The gantry beam of a laser cutter spans two carriages and guides the cutting head's saddle. Datum: underside, mid-width, midway between the carriages; x runs along the beam.

- Carriages: centres at x ±577.5, each 300 long in x; M8 threads ±60 from the centre at y -65 and 78; one 8 mm dowel at +60, y 102.
- Two size 20 rails, 880 long, centred at x 0, y ±80, seats at height 66, M5 every 60.
- Screw axis at height 62. Its supports, 96 wide, sit at height 12, from x -575 to -443 and 327 to 374. The 80 mm servo's face is at x -575, its body 112 long beyond. The supports take M6 screws at x -529 and -501, y ±36, and at x 338, y ±14; 6 mm dowels at x -525 and -465, y 0, and at x 338, y 38.
- Bellows 218 wide, from height 93 to 111. The saddle, 216 wide from height 96, passes over the front wall (+y) at 115.
- Ends: an end plate, and at the motor a box and a chain bracket, on M6 at y ±80, heights 20 and 48. The bellows' plate stands at x -575, on M4 at y ±111, height 80.
- Rear face, y -118: a chain tray on five M6 at height 56, from x -500 to 600 every 275; M8 limit sensors at x ±370, height 84; 4 mm oil hoses to the carriages enter at x -557.5 and 597.5, height 18.
- Two M10 eye bolts lift the beam.

Saddle and head weigh up to 25 kg and accelerate at 10 m/s²; screw thrust peaks at 1620 N. Make 200 a year.

The beam itself is accelerated, so it must be light and stiff. I cast it in A356 in sand, age it, then mill the seats, the outer faces and the side walls; only the trough and the pockets have draft and stay as cast. It is 1435 x 236 x 113 mm, long enough to shelter the motor and reach across the far carriage.

The screw lies in a 104 mm trough between the rails, close to their height, so its thrust hardly tips the saddle. Eighteen pockets open downward between ribs at least 10 mm thick, with 2° draft, and leave 20 mm of metal under the rail seats.

The side walls rise to 113, 2 mm under the saddle, and carry the bellows on a ledge. With a second moment of about 4.8 million mm⁴, 250 N at mid-span sags 250 x 1155³ / (48 x 72 000 x 4.8 million) = 0.02 mm.

One dowel hole is round and the other a slot, so they square the beam without fighting the span.

CAD program (CadQuery, mm):

```python
"""Beam. Here x = 0 lies 50 mm from the brief's datum, toward the motor; the middle between the carriages is at x = MIDDLE."""

import math
import cadquery as cq

PITCH = {4: 0.7, 5: 0.8, 6: 1, 10: 1.5}
CLEARANCE = {8: 9}
COUNTERBORE = {8: 15}
CAST_DRAFT = 2


def pair(half, centre=0):
    return (centre - half, centre + half)


def row(count, step, centre=0):
    return [centre + step * (k - (count - 1) / 2) for k in range(count)]


def grid(us, vs):
    us, vs = (v if isinstance(v, (list, tuple)) else [v] for v in (us, vs))
    return [(u, v) for u in us for v in vs]


def along(xs, points):
    """The same pattern at each x."""
    return [(x + u, v) for x in xs for u, v in points]


MIDDLE = 50  # x of the work area's centre
RAIL_W = 20
BLOCK_L = 50.5
RAIL_PITCH = 60
X_RAIL_L = 880
OVERRUN = 120  # thread beyond the travel
MOTOR_FACE = -130
DRIVE_W = 96
HOUSING_L = 40
BUFFER_L = 25
STOP_FACE = 2
NUT_HOME = STOP_FACE + BUFFER_L + HOUSING_L / 2  # the housing's middle, at the near buffers
PAD_FACE, PAD_END = 2 * NUT_HOME - STOP_FACE - OVERRUN, 19  # from the thread's end
BRACKET_HOLES, PAD_HOLES = grid((-56, -84), pair(36)), grid(-17, pair(14))
BRACKET_DOWELS = grid((-20, -80), 0)
PAD_DOWELS = grid(-17, 38)
Y_SPAN = 1155
FIELD = 600
LIMIT_PAST, X_BRAKING = 5, 35
X_TRAVEL = FIELD + 2 * (LIMIT_PAST + X_BRAKING)
BEAM_X, BEAM_W, BEAM_H, BEAM_FLOOR, SHOULDER = (-653, 782), 236, 113, 12, 66
BEAM_HOLES = grid(pair(60), (-65, 78))  # on each carriage
BEAM_DOWEL, BEAM_FLOAT, BEAM_SLOT, BEAM_LIFTING_HOLES = (60, 102), 4, (8.03, 14), [(-445, -80), (545, 80)]
TROUGH_W, TROUGH_Z, BEAM_WALL, BEAM_LEDGE, DATUM_H, BEAM_POCKET_ROWS = 104, 8, 8, 6, 3, pair(85)
BEAM_POCKETS = [*(pair(76, x) for x in row(6, 162, MIDDLE)), *(pair(42, x) for x in pair(Y_SPAN / 2, MIDDLE)), (708, 756)]  # between the ribs
X_RAILS, X_BLOCKS, X_NUT = pair(80), pair(39.5), -58
X_BELLOWS_Z = 93
BELLOWS_PLATE_HOLES = grid(pair(111), 80)
BEAM_END_HOLES = grid(pair(80), (20, 48))
X_TRAY_HOLES = grid(row(5, 275, 100), 56)
X_LIMITS = grid(pair(FIELD / 2 + LIMIT_PAST + round(X_BLOCKS[1] + BLOCK_L / 2), MIDDLE), 84)
BEAM_OIL_WAYS = grid(pair(Y_SPAN / 2, MIDDLE + 20), 18)
Y_UNITS = pair(Y_SPAN / 2, MIDDLE)
X_SHOULDER = MIDDLE - X_TRAVEL / 2 + X_NUT - NUT_HOME
X_MOTOR_FACE = X_SHOULDER + MOTOR_FACE
X_TAIL = X_SHOULDER + X_TRAVEL + OVERRUN


def holes(body, face, points, d, depth):
    """Holes of this depth from the face, whose normal points out of the body."""
    return body.cut(face.pushPoints(points).circle(d / 2).extrude(-depth))


def tapped(body, face, points, thread, depth):
    """Blind threads, drilled three pitches deeper."""
    pitch = PITCH[thread]
    body = holes(body, face, points, thread, depth)
    return holes(body, face, points, round(thread - pitch, 1), depth + 3 * pitch)


def counterbored(body, face, points, thread, depth, sink):
    body = holes(body, face, points, CLEARANCE[thread], depth)
    return holes(body, face, points, COUNTERBORE[thread], sink)


def prism(outline, length):
    """A bar along x; the outline's corners are (y, z)."""
    return (
        cq.Workplane("YZ", origin=(length[0], 0, 0))
        .polyline(outline)
        .close()
        .extrude(length[1] - length[0])
    )


def drafted(x, y, z, r, height, angle, edge=0):
    """A rounded block that stands at z and narrows by the draft; edge: the radius round its top."""
    boss = (
        cq.Workplane("XY", origin=(sum(x) / 2, sum(y) / 2, z))
        .sketch()
        .rect(x[1] - x[0], y[1] - y[0])
        .vertices()
        .fillet(r)
        .finalize()
        .extrude(height, taper=angle)
    )
    if edge:
        boss = boss.faces(">Z").edges().fillet(edge)
    return boss


def lean(height, angle=CAST_DRAFT):
    return height * math.tan(math.radians(angle))


def beam_trough(top, length):
    """The cast trough of the screw, with a pad under each of its ends."""
    wall = [(TROUGH_W / 2, TROUGH_Z), (TROUGH_W / 2 + lean(top - TROUGH_Z), top)]
    room = prism(wall + [(-y, z) for y, z in wall[::-1]], length)
    room = room.faces("<Z").edges("|X").fillet(4)
    for x in ((X_MOTOR_FACE, X_SHOULDER + STOP_FACE), (X_TAIL + PAD_FACE, X_TAIL + PAD_END)):
        room = room.cut(drafted(x, pair(DRIVE_W / 2 - 2), TROUGH_Z, 5, BEAM_FLOOR - TROUGH_Z, 10))
    return room


def beam_wall(side):
    """Inside of the wall that carries the bellows, from the top down. The front one ends in the datum shoulder of the rail bed 20."""
    inner = BEAM_W / 2 - BEAM_WALL
    ledge, rail = inner - BEAM_LEDGE, X_RAILS[1] + RAIL_W / 2
    foot = [(ledge, SHOULDER + DATUM_H), (rail, SHOULDER + DATUM_H), (rail, SHOULDER)] if side > 0 else [(ledge, SHOULDER)]
    return [(side * y, z) for y, z in ((inner, BEAM_H), (inner, X_BELLOWS_Z), (ledge, X_BELLOWS_Z), *foot)]


half = BEAM_W / 2
bed = cq.Workplane("XY", origin=(0, 0, SHOULDER))
floor = cq.Workplane("XY", origin=(0, 0, BEAM_FLOOR))
side_face = cq.Workplane("XZ", origin=(0, -half, 0))
near_end = cq.Workplane(cq.Plane(origin=(BEAM_X[0], 0, 0), xDir=(0, -1, 0), normal=(-1, 0, 0)))
far_end = cq.Workplane("YZ", origin=(BEAM_X[1], 0, 0))
wall_end = cq.Workplane(cq.Plane(origin=(X_MOTOR_FACE, 0, 0), xDir=(0, -1, 0), normal=(-1, 0, 0)))

beam = cq.Workplane("XY", origin=(BEAM_X[0], -half, 0)).box(BEAM_X[1] - BEAM_X[0], BEAM_W, SHOULDER, centered=False)
for s in (-1, 1):
    beam = beam.union(prism([(s * half, SHOULDER), (s * half, BEAM_H), *beam_wall(s)], (X_MOTOR_FACE, BEAM_X[1])))

beam = beam.cut(beam_trough(SHOULDER, BEAM_X))
for x in BEAM_POCKETS:
    for y in BEAM_POCKET_ROWS:
        beam = beam.cut(drafted(x, pair(25, y), -5, 10, SHOULDER - 15, CAST_DRAFT, 5))

rail_holes = grid(row(int((X_RAIL_L - 12) // RAIL_PITCH) + 1, RAIL_PITCH, MIDDLE), X_RAILS)
beam = tapped(beam, bed, rail_holes, 5, 13)
drive_holes = along([X_SHOULDER], BRACKET_HOLES + BRACKET_DOWELS) + along([X_TAIL], PAD_HOLES + PAD_DOWELS)
beam = holes(beam, floor, drive_holes, 6, BEAM_FLOOR)
beam = counterbored(beam, bed, along(Y_UNITS, BEAM_HOLES), 8, SHOULDER, 22)

fixed, free = along(Y_UNITS, [BEAM_DOWEL])
beam = beam.cut(cq.Workplane("XY").pushPoints([fixed]).circle(8 / 2).extrude(BEAM_SLOT[1]))
# the second dowel only squares the beam
beam = beam.cut(
    cq.Workplane("XY").pushPoints([free]).slot2D(BEAM_FLOAT + BEAM_SLOT[0], BEAM_SLOT[0]).extrude(BEAM_SLOT[1])
)

beam = holes(beam, side_face, BEAM_OIL_WAYS, 10, 12)
beam = tapped(beam, bed, BEAM_LIFTING_HOLES, 10, 20)
beam = tapped(beam, near_end, BEAM_END_HOLES, 6, 14)
beam = tapped(beam, far_end, BEAM_END_HOLES, 6, 14)
beam = tapped(beam, wall_end, BELLOWS_PLATE_HOLES, 4, 10)
beam = tapped(beam, side_face, X_TRAY_HOLES, 6, 15)
beam = holes(beam, side_face, X_LIMITS, 8, BEAM_WALL + BEAM_LEDGE)

result = beam
```
